A mirror is framed by a ring of LEDs, and this part covers them and spreads their light. Datum: the back face of the head's housing, z toward the user.

- Housing: 165 mm square, 65 mm corner radii, rim at z = 14 mm. Inside the rim a rebate starts 1 mm in from the outline, 2 mm deep.
- Eight ledges for fixing lie in the corners, two in each, over 12° from 14° and 64°. Their edges are 27.3 mm in from the outline and their undersides at z = 4.6 mm.
- Mirror: 110 mm square, 37.5 mm corner radii, in the middle; it must stay clear.
- LED board: front at z = 9 mm, two rows of LEDs. Single points should not show.
- Highest point: z = 30 mm, for packing.
- It is fitted once, without tools, and then handled daily.
- Warm from a few watts of light.
- 100,000 a year.

Distance and an opal wall hide the points. The cover is a dome 27 mm wide whose top is at z = 27 mm, so its inner crest stands 16.5 mm above the board. The wall is 1.5 mm thick at the crest and up to 2.3 mm at the outer rim, and has no ribs in the light path, which would show as shadows.

At the outside a lip drops into the housing's rebate with 0.2 mm of play and closes the light gap. At the inside a skirt passes round the mirror, and eight hooks on it reach under the ledges. Their barbs catch by 0.6 mm.

The hooks bend over about 6.5 mm, which strains them by 1.5 x 1.5 x 0.6 / 6.5² = 3 %. Polycarbonate takes that for a single snap, and acrylic would be likely to crack. So the part is opal PC, injection moulded in a polished mould and gated on the rim, away from the lit face.

The part in CadQuery (millimetres):

```python
"""Diffuser. Opal dome; its outer lip lies in the shell's rebate, and hooks on its inner skirt snap under the ledges."""

import cadquery as cq

SIZE, CORNER = 165, 65
FLAT = SIZE / 2 - CORNER  # half a straight side
WALL = 1.8
PLAY = 0.2
SHELL_H = 14
BAND_W = 27
DOME_H = 13
DOME_T = 1.5
MIRROR_T = 2
TAPE_T = 1
LIP = 1
SEAT_H = SHELL_H - MIRROR_T - TAPE_T
BARB_Z = 4.5
BARB = 0.6
HOOK_ARC = 12
HOOK_ANGLES = (14, 64)


def outline():
    return (
        cq.Workplane("XY")
        .moveTo(SIZE / 2, -FLAT)
        .vLine(2 * FLAT)
        .tangentArcPoint((-CORNER, CORNER))
        .hLine(-2 * FLAT)
        .tangentArcPoint((-CORNER, -CORNER))
        .vLine(-2 * FLAT)
        .tangentArcPoint((CORNER, -CORNER))
        .hLine(2 * FLAT)
        .tangentArcPoint((CORNER, CORNER))
        .close()
    )


def hooks(section):
    """A section of (inset, height) corners, swept through a short arc at each of the eight snap hooks."""
    hook = (
        cq.Workplane("XZ")
        .polyline([(CORNER - inset, z) for inset, z in section])
        .close()
        .revolve(HOOK_ARC, (0, 0, 0), (0, 1, 0))
    )
    return [
        hook.rotate((0, 0, 0), (0, 0, 1), angle)
        .translate((FLAT, FLAT, 0))
        .rotate((0, 0, 0), (0, 0, 1), 90 * k)
        for k in range(4)
        for angle in HOOK_ANGLES
    ]


inner, skirt, lip = BAND_W - DOME_T, SEAT_H, SHELL_H - 1.8
clips = hooks([(inner + 0.1, skirt), (inner + 0.3, WALL + 0.5), (BAND_W + 0.1, WALL + 0.5), (BAND_W + 0.3 + BARB, BARB_Z - 0.5),
               (BAND_W + 0.3 + BARB, BARB_Z), (BAND_W + 0.15, BARB_Z), (BAND_W + 0.1, skirt)])

diffuser = (
    cq.Workplane(cq.Plane(origin=(SIZE / 2, -FLAT, 0), xDir=(-1, 0, 0), normal=(0, 1, 0)))
    .moveTo(0, SHELL_H)
    .threePointArc((BAND_W / 2, SHELL_H + DOME_H), (BAND_W, SHELL_H))
    .lineTo(BAND_W + 0.1, skirt)
    .lineTo(inner + 0.1, skirt)
    .lineTo(inner, SHELL_H)
    .threePointArc((BAND_W / 2, SHELL_H + DOME_H - DOME_T), (2 * LIP + 0.3, SHELL_H))
    .lineTo(2 * LIP + 0.25, lip)
    .lineTo(LIP + PLAY + 0.05, lip)
    .lineTo(LIP + PLAY, SHELL_H)
    .close()
    .sweep(outline())
)
for clip in clips:
    diffuser = diffuser.union(clip)

result = diffuser
```
